- The visible inner face of a restaurant robot's rear column, next to the food shelves; it is wiped wet. Annual quantity: 1,500.
- Datum: floor, robot centre; x across, y rearward, z up.
- Behind it: two uprights at x ±50, front faces at y 218, with M3 threads at z 559.5 and 981.5.
- Shelf ends stand at y 213.5, and slide in sideways. Shelves lie at z 343, 554, 765 and 976, each 11 thick.
- At z 363, 574, 785 and 996: 10 mm adjusting screws pass at x ±50, and a 6 mm plug at x 0.
- The rear cover's edge is at y 236: half width 91, round shoulders of 52 radius, top at z 1,129. Below z 480 it widens to 118 at z 353. Along its upright edges, round its shoulders and across its top a 3.5 mm tongue reaches forward, 1.55 to 3.8 mm under the skin.
- A floor moulding ends at z 351. Foam tape on its edge, 1.5 mm thick when free, is squeezed to 1 mm under this part's foot.

Shelf ends and uprights are 4.5 mm apart. A 3 mm wall lying on the uprights leaves 1.5 mm for the shelves to slide past. The curved, widening foot and round shoulders call for a moulding, and ABS stands wet wiping.

The sides slope back from a face 170 mm wide to the cover's edge, about 6 mm outward over 21 mm, so they leave the mould easily. A rebate behind the upright edges, the shoulders and the top takes the cover's tongue, and the lip in front of it keeps water from running straight in.

The M3 button heads sit in seats 1.2 mm deep, clear of the shelves, and two shelves hide them. The lower pair of holes locates the liner. The upper pair, 422 mm higher, is lengthened by 1 mm each way for scatter in shrinkage. For the same reason the openings for adjusting screws and plugs are 12 and 8 mm, 1 mm clear all round.

CAD program (build123d, mm):

```python
"""Rear liner."""

import math
from functools import cache
from build123d import *

def sin(degrees):
    return math.sin(math.radians(degrees))


def cos(degrees):
    return math.cos(math.radians(degrees))


def ease(value, start, end):
    """Runs smoothly from 0 at start to 1 at end."""
    f = min(max((value - start) / (end - start), 0), 1)
    return f * f * (3 - 2 * f)


WALL = 3.0  # moulded covers
INSIDE_R = WALL / 2
REBATE_R = 0.6
SEAM = 0.15  # half the gap between two covers
JOINT = 1
TONGUE, TONGUE_PLAY = (3.5, 1.55, 3.8), 0.25  # of the column covers, behind the liners' lips: its length, and how far its two faces lie under the skin
WELL_Y, WELL_Z, WELL_R = 215, 315, 38  # the U between the columns
LINER_Z = WELL_Z + WELL_R - 1  # seam between the liners and the well, behind the lowest shelf
FLARE_Z = (480, 440, 405, 376)
NECK_Z, REAR_TOP, REAR_SHOULDER = 1055, 1129, 52
COLUMN_TOP = NECK_Z + SEAM - JOINT
FRONT_ROWS = [(132, 138, 21, 122, 44), (133, 139, 21, 122, 44), (136, 142, 21, 123, 44), (142, 148, 21, 127, 44), (152, 158, 20, 136, 43),
              (165, 173, 17, 166, 44), (177, 188, 13, 198, 33), (185, 197, 9, 212, 21), (190, 202, 7, 218, 14)]
REAR_ROWS = [(85, 91, 21, 85, 47), (86, 92, 21, 85, 47), (90, 96, 21, 87, 47), (98, 104, 21, 94, 47), (112, 118, 20, 108, 47),
             (131, 140, 17, 142, 49), (155, 167, 13, 190, 38), (178, 190, 9, 211, 22), (190, 202, 7, 218, 14)]
FLOOR_ROWS = [(190, 202, 7, 218, 14), (198, 210, 7, 227, 14), (204, 216, 7, 233, 14), (208, 220, 7, 237, 14), (209, 221, 7, 238, 14)]
SHELF_Z = [343 + 211 * k for k in range(4)]  # undersides
SHELF_T = 11
CLEAR = {3: 3.4, 4: 4.5, 5: 5.5, 6: 6.6}  # clearance holes, ISO 273 medium
UPRIGHT_X = 50
SHELF_SCREW = 20  # above a shelf's underside
SHELF_SLEEVE = (10, 1, 9.5)
LINER_PLAY = 1  # each way, at all holes of a liner but those of its two lower screws, which locate it
LINER_SEAT = (7, 1.2)  # sunk for the liners' button heads
LINER_SCREW_Z = [z + SHELF_T / 2 for z in SHELF_Z[1::2]]  # behind two of the shelves
SHELF_PLUG = (6, 9.5)


def upright(y):
    """The plane at y with x across and z up; its normal is -y."""
    return Plane.XZ.offset(-y)


def outline(plane, points, radius=0):
    """A polygon; radius is one for all corners or one for each."""
    face = Face(Wire.make_polygon([(u, v, 0) for u, v in points]))
    radii = radius if isinstance(radius, (list, tuple)) else [radius] * len(points)
    for (u, v), r in zip(points, radii):
        if r:
            face = face.fillet_2d(r, [face.vertices().sort_by_distance((u, v, 0))[0]])
    return plane * (face if face.normal_at().Z > 0 else -face)


def both_sides(half):
    return [*half, *((-u, v) for u, v in reversed(half))]


def lofted(faces, ruled=True):
    return Solid.make_loft([f.outer_wire() for f in faces], ruled)


def flowing(sections, start=None, end=None):
    """A smooth solid through polygons given as (plane, points). Each corner runs on a spline that never overshoots.
    start, end: the direction in which the corners leave the first and reach the last section."""
    rings = [[plane.from_local_coords(p) for p in points] for plane, points in sections]
    spine = [plane.from_local_coords((0, 20)) for plane, _ in sections]
    steps = [(b - a).length for a, b in zip(spine, spine[1:])]
    places = [sum(steps[:k]) for k in range(len(rings))]
    rails = []
    for points in zip(*rings):
        rates = [(q - p) / h for p, q, h in zip(points, points[1:], steps)]
        slopes = [Vector(*(2 * u * v / (u + v) if u * v > 1e-12 else 0 for u, v in zip(p, q))) for p, q in zip(rates, rates[1:])]
        first, last = (Vector(way) * rate.dot(Vector(way)) if way else rate for way, rate in ((start, rates[0]), (end, rates[-1])))
        slopes = [first, *slopes, last]
        poles = [points[0], *(pole for k, h in enumerate(steps) for pole in (points[k] + slopes[k] * (h / 3), points[k + 1] - slopes[k + 1] * (h / 3))), points[-1]]
        rails.append(Edge.make_bspline(poles, [places[0]] * 2 + [p for p in places for _ in range(2)] + [places[-1]] * 2, 3))
    faces = [Face.make_surface_from_curves(a, b) for a, b in zip(rails, rails[1:] + rails[:1])]
    body = Solid(Shell(faces + [Face(Wire.make_polygon(rings[k])) for k in (0, -1)]))
    return body if body.volume > 0 else Solid(body.wrapped.Reversed())


def block(x, y, z):
    return Solid.make_box(x[1] - x[0], y[1] - y[0], z[1] - z[0], Plane((x[0], y[0], z[0])))


def notches(shape, skin=None, shortest=0.01):
    """The edges at which two faces meet in an inside corner; with skin, only those that lie behind it."""
    sides, found = {}, []
    for face in shape.faces():
        for edge in face.edges():
            sides.setdefault(edge, []).append(face)
    for edge, faces in sides.items():
        if len(faces) == 2 and edge.length > shortest:
            first, second = (face.normal_at(edge @ 0.5) for face in faces)
            if first.get_angle(second) > 40 and first.cross(second).dot(edge % 0.5) < 0 and (skin is None or skin.shell().distance_to(edge @ 0.5) > 1):
                found.append(edge)
    return ShapeList(found)


def largest(shape):
    return shape.solids().sort_by(SortBy.VOLUME)[-1]


def shifted(points, t):
    """An open polyline moved by t to its left, with mitred corners."""
    ways = [(Vector(*b) - Vector(*a)).normalized() for a, b in zip(points, points[1:])]
    lefts = [Vector(-w.Y, w.X) for w in ways]
    moves = [(p + q) / (1 + p.dot(q)) for p, q in zip([lefts[0], *lefts], [*lefts, lefts[-1]])]
    return [(u + t * m.X, v + t * m.Y) for (u, v), m in zip(points, moves)]


def toward(a, b, f):
    return tuple(p + (q - p) * f for p, q in zip(a, b))


def crossing(a, b, c, d):
    """Where the lines a-b and c-d meet."""
    u, v, w = Vector(*b) - Vector(*a), Vector(*d) - Vector(*c), Vector(*c) - Vector(*a)
    return toward(a, b, w.cross(v).Z / u.cross(v).Z)


def u_plane(side, y, z, angle):
    deep = Vector(0, side * cos(angle), -sin(angle))
    return Plane((0, side * y, z), x_dir=(1, 0, 0), z_dir=Vector(1, 0, 0).cross(deep))


def bend_stations(side):
    """Plane, row and mitre angle of each section from the column down to the well floor."""
    y, z = WELL_Y - WELL_R, WELL_Z + WELL_R
    places = [(WELL_Y, h, 0) for h in FLARE_Z] + [(y + WELL_R * cos(a), z - WELL_R * sin(a), a) for a in (0, 22.5, 45, 67.5, 90)]
    return [(u_plane(side, *p), row, 60 * ease(p[2], 0, 90)) for p, row in zip(places, FRONT_ROWS if side < 0 else REAR_ROWS)]


def floor_stations(side):
    step = (WELL_Y - WELL_R) / (len(FLOOR_ROWS) - 1)
    return [(u_plane(side, WELL_Y - WELL_R - k * step, WELL_Z, 90), row, 60) for k, row in enumerate(FLOOR_ROWS)]


def mitre_line(row, mitre):
    return row[1:3], (row[1] - 8 * cos(mitre), row[2] + 8 * sin(mitre))


def round_the_u(side, half):
    """The bend and the floor of one half of the U, from a function that gives half of each section."""
    bend, floor = ([(plane, both_sides(half(row, mitre))) for plane, row, mitre in stations(side)] for stations in (bend_stations, floor_stations))
    return flowing(bend, start=(0, 0, 1)), flowing(floor, end=(0, 1, 0))


def liner_half(row, mitre, gap=2 * SEAM):
    seam, heel = shifted(mitre_line(row, mitre), gap)
    _, corner, end = shifted([(0, 0), (row[0], 0), row[1:3]], WALL)
    return [(row[0], 0), crossing((row[0], 0), row[1:3], seam, heel), crossing(corner, end, seam, heel), corner]


def column(side, points):
    """The straight part of a column through (half width, depth) points; the rear one has round shoulders."""
    arches = []
    for x, depth in points:
        less = REAR_ROWS[0][1] - x
        top, r = (NECK_Z + 20, 0) if side < 0 else (REAR_TOP - less, REAR_SHOULDER - less)
        arches.append(outline(upright(side * (WELL_Y + depth)), both_sides([(x, FLARE_Z[0]), (x, top)]), [0, r, r, 0]))
    return lofted(arches)


def along_seam(side, section):
    """Solids that run along a column's seams, up its sides and over its top. section: from a row, the outer and the inner (half width, depth) points, from the well outward."""
    outer, inner = section(bend_stations(side)[0][1])
    flares = [flowing([(plane, [(s * x, depth) for x, depth in (*near, *far[::-1])]) for plane, row, _ in bend_stations(side) for near, far in [section(row)]], start=(0, 0, 1))
              for s in (-1, 1)]
    return (column(side, outer) - column(side, inner)).fuse(*flares)


def rebate(row):
    (length, outer, _), (x, depth), lean = TONGUE, row[1:3], (row[1] - row[0]) / row[2]
    rows = [(x - outer + TONGUE_PLAY + lean * v, depth + v) for v in (-length - TONGUE_PLAY, 1)]
    return rows, [(u - WALL, v) for u, v in rows]


@cache
def liner_shell(side):
    face, seam, heel, corner = liner_half(bend_stations(side)[0][1], 0)
    post = column(side, [face, seam]) - column(side, [corner, toward(corner, heel, 1.2)])
    rebates = along_seam(side, rebate) & block((-300, 300), (-300, 300), (LINER_Z + 1.5, 1200))
    liner = largest((post + round_the_u(side, liner_half)[0] - rebates) & block((-300, 300), (-300, 300), (LINER_Z + SEAM, COLUMN_TOP if side < 0 else 1200)))
    liner = liner.fillet(INSIDE_R, [edge for edge in notches(liner) if abs(edge.center().Y) < WELL_Y + WALL + 1])
    return liner.fillet(REBATE_R, notches(liner))


SHELF_SCREW_Z = [z + SHELF_SCREW for z in SHELF_Z]
CUT = Mode.SUBTRACT


def pair(x):
    return (-x, x)


def liner_slots(side, heights, d, depth, play, across=pair(UPRIGHT_X)):
    """Openings d wide from a liner's face, lengthened by play each way."""
    with BuildSketch(upright(side * (WELL_Y + depth)), mode=Mode.PRIVATE) as sketch:
        with Locations(*[(x, z) for x in across for z in heights]):
            SlotOverall(d + 2 * play, d, rotation=90) if play else Circle(d / 2)
    return [Solid.extrude(face, (0, -side * (depth + 1), 0)) for face in sketch.sketch.faces()]


def liner_seats(side, t=0.0):
    d, depth = LINER_SEAT
    return [seat for k, z in enumerate(LINER_SCREW_Z) for seat in liner_slots(side, [z], d + 2 * t, depth + t, k * LINER_PLAY)]


def liner_holes(side):
    """For the shelves' sleeves and the liner's own screws."""
    slots = [slot for k, z in enumerate(LINER_SCREW_Z) for slot in liner_slots(side, [z], CLEAR[3], WALL, k * LINER_PLAY)]
    return slots + liner_slots(side, SHELF_SCREW_Z, SHELF_SLEEVE[0] + 2 * LINER_PLAY, WALL, 0)


with BuildPart() as part:
    add(liner_shell(1))
    add(liner_seats(1), mode=CUT)
    add(liner_holes(1) + liner_slots(1, SHELF_SCREW_Z, SHELF_PLUG[0] + 2 * LINER_PLAY, WALL, 0, [0]), mode=CUT)

result = part.part
```
